- Lower end of a hanging column; a gripper is screwed under it.
- Column: square steel tube, 120 outside with a 4 wall. Its rounded corners reach 81.5 from the axis.
- Gripper: a flat plate, 8 thick, with a 63 opening in its centre and eight M12 x 20 screws from below. They lie on a 170 circle, 15 degrees to each side of the middle of every flat of the tube.
- Hoses of 8, 6 and 6 pass down the middle.
- Hanging weight: 350 kg, or 3.4 kN.
- The gripper's seat may end up slightly out of square: the column is shimmed at its top until the gripper hangs level.
- Dry hall, occasional knocks.
- Quantity: 60 a year.

Weight hardly matters here: 3.4 kN over eight screws is 0.4 kN each, and the screws stand only 22 outside the tube's flats. Thread and weld set the size instead.

The screws are 20 long and pass 8 of gripper plate, so a thickness of 12 uses them fully and gives M12 one diameter of thread. An outside diameter of 200 leaves 15 from the screw circle to the rim, and a ledge of 18 beyond the tube's corners for the weld.

I cut the blank from S355 plate by plasma, since it has to weld to the steel tube, and turn faces, rim and the 63 bore. That bore matches the gripper's opening and passes the hoses. The eight threads are drilled and tapped once the flange sits on its column, so that they follow the tube's flats.

The model, in build123d:

```python
"""Tool flange."""

import math
from collections import namedtuple
from build123d import *

LEAD_IN = 0.5
TOOL_D, TOOL_T, TOOL_BORE, TOOL_CIRCLE = 200, 12, 63, 170  # tool flange, 63 H7 and 8 x M12
UP = (0, 0, 1)
G14, G12 = 13.16, 20.96  # G1/4 and G1/2, ISO 228
PITCH = {4: 0.7, 5: 0.8, 6: 1, 8: 1.25, 10: 1.5, 12: 1.75, 16: 2, 20: 2.5, 24: 3, G14: 1.337, G12: 1.814}
Drilling = namedtuple("Drilling", "at along d depth through pitch run reamed head sunk point", defaults=(True, 0, 0, False, 0, 0, 0))


def tapped(points, along, m, depth, through=False, pitch=0, run=0, point=0):
    """run: how deep the core drill goes."""
    pitch = pitch or PITCH[m]
    return [Drilling(tuple(p), tuple(along), m, depth, through, pitch, run or depth + (0 if through else 3 * pitch), point=point) for p in points]


def core(hole):
    return {G14: 11.8, G12: 19}.get(hole.d, round(hole.d - hole.pitch, 1))


def drill(*lists):
    """Cuts the holes into the part that is being built."""
    cutters = []
    for hole in (h for holes in lists for h in holes):
        mouth, r = Plane(hole.at, z_dir=hole.along), hole.d / 2
        steps = [(r, 0), (r, hole.depth)]
        if hole.sunk:
            steps = [(hole.head / 2, 0), (hole.head / 2, hole.sunk), (r, hole.sunk), (r, hole.depth)]
        elif hole.head:
            steps = [(hole.head / 2, 0), (r, hole.head / 2 - r), (r, hole.depth)]
        elif hole.reamed:
            steps = [(r + LEAD_IN, 0), (r, LEAD_IN), (r, hole.depth)]
            steps += [(r - 0.2, hole.depth)] * bool(hole.point)
        elif hole.run > hole.depth:
            steps += [(core(hole) / 2, hole.depth), (core(hole) / 2, hole.run)]
        if hole.point:
            tip = r / 2 * hole.reamed
            steps.append((tip, steps[-1][1] + (steps[-1][0] - tip) / math.tan(math.radians(hole.point / 2))))
        section = Wire.make_polygon([(x, 0, z) for x, z in [(0, steps[0][1]), *steps, *[(0, steps[-1][1])] * bool(steps[-1][0])]])
        cutters.append(mouth * Solid.revolve(Face(section), 360, Axis.Z))
    if cutters:
        add(cutters, mode=Mode.SUBTRACT)


def polar(r, angle):
    return (r * math.cos(math.radians(angle)), r * math.sin(math.radians(angle)))


def at_z(points, z):
    return [(x, y, z) for x, y in points]


def turned(profile):
    """Revolves (radius, z) points about Z, into the part that is being built."""
    add(Solid.revolve(Face(Wire.make_polygon([(r, 0, z) for r, z in profile])), 360, Axis.Z))


def ring_profile(bore, outside, z0, z1, c=LEAD_IN):
    a, b = bore / 2, outside / 2
    return [(a + c, z0), (b - c, z0), (b, z0 + c), (b, z1 - c), (b - c, z1), (a + c, z1), (a, z1 - c), (a, z0 + c)]


TOOL_BOLTS = [polar(TOOL_CIRCLE / 2, 90 * k + a) for k in range(4) for a in (-15, 15)]
TOOL_TAPS = tapped(at_z(TOOL_BOLTS, 0), UP, 12, TOOL_T, True)

with BuildPart() as part:
    turned(ring_profile(TOOL_BORE, TOOL_D, 0, TOOL_T, 1))
    drill(TOOL_TAPS)

result = part.part
```
